A contest robot needs as much grip as it can get on smooth white panels. Design the tyre, which the team must be able to pull off and refit by hand. Datum: the wheel's middle plane and axis.
- Rolling diameter: 45 mm, fixed by the axle's height.
- Rim: a drum 40 mm in diameter and 16 mm wide with 3 mm corner radii. On both sides a 31 mm collar runs out to 9.5 mm from the middle.
- The drum has a 3.4 mm hole over a set screw, reached only with the tyre off.
- The chassis edge lies 12 mm inboard. A bumper wire passes 26 mm from the axis.
- Each tyre carries about 1 N and can be driven with up to 2.8 N, so it will slip at times.
- Two a year, plus spares.

Grip on a smooth floor wants a soft, wide, unbroken surface, so I mould the tyre in silicone of 25 Shore A without any tread pattern. It is 21 mm wide, which leaves 1.5 mm to the chassis.

It has to stay on without glue. The inside is moulded at 39.4 mm for a 40 mm drum, so it sits stretched by 1.5%. The side walls, 2.5 mm thick, reach in to 31 mm and hook over the drum's flanks, so cornering cannot push the tyre off. To fit it, the opening stretches from 31 to 40 mm, or 29%, which soft silicone takes by hand.

The tread is 2.55 mm thick as moulded and covers the set screw's hole. Stretched over the drum it thins only to 2.52 mm, so I mould the outside at 44.5 mm, and it measures 45 mm when fitted. Moulded at 45 mm, it would come to 45.5 mm on the drum, 0.5 mm over the rolling diameter. Shoulders of 5.5 mm radius let the wheel scrub sideways in a turn without an edge catching. The lips' outer edges are rounded to 0.8 mm, so they do not start a tear when stretched.

CAD program (build123d, mm):

```python
"""Tyre. A soft shell, stretched over the rim once the set screw is tight; its lips keep it there."""

from build123d import *

TYRE_D, TYRE_W, SHOULDER_R, LIP_R = 45, 21, 5.5, 0.8
RIM_D = 31
RIM_BORE = 27
TYRE_T, TYRE_GRIP = 2.5, 0.3  # the tyre is moulded so much smaller in radius than the rim that it is stretched over
TYRE_SWELL = 0.25  # the outside is moulded so much smaller in radius, and the stretch brings it up to TYRE_D


def tread_section(under, bore, tighter=0):
    """All that lies deeper than under below the tyre's outside, down to the bore."""
    with BuildSketch() as section:
        with Locations((bore / 2, 0)):
            Rectangle((TYRE_D - bore) / 2 - under - tighter, TYRE_W - 2 * under, align=(Align.MIN, Align.CENTER))
        fillet(section.vertices().group_by(Axis.X)[-1], SHOULDER_R - under)
    return section.sketch


with BuildPart() as tyre:
    with BuildSketch(Plane.XZ) as section:
        add(tread_section(0, RIM_D, TYRE_SWELL))
        fillet(section.vertices().group_by(Axis.X)[0], LIP_R)
        add(tread_section(TYRE_T, RIM_BORE, TYRE_GRIP), mode=Mode.SUBTRACT)
    revolve(axis=Axis.Z)

result = tyre.part
```
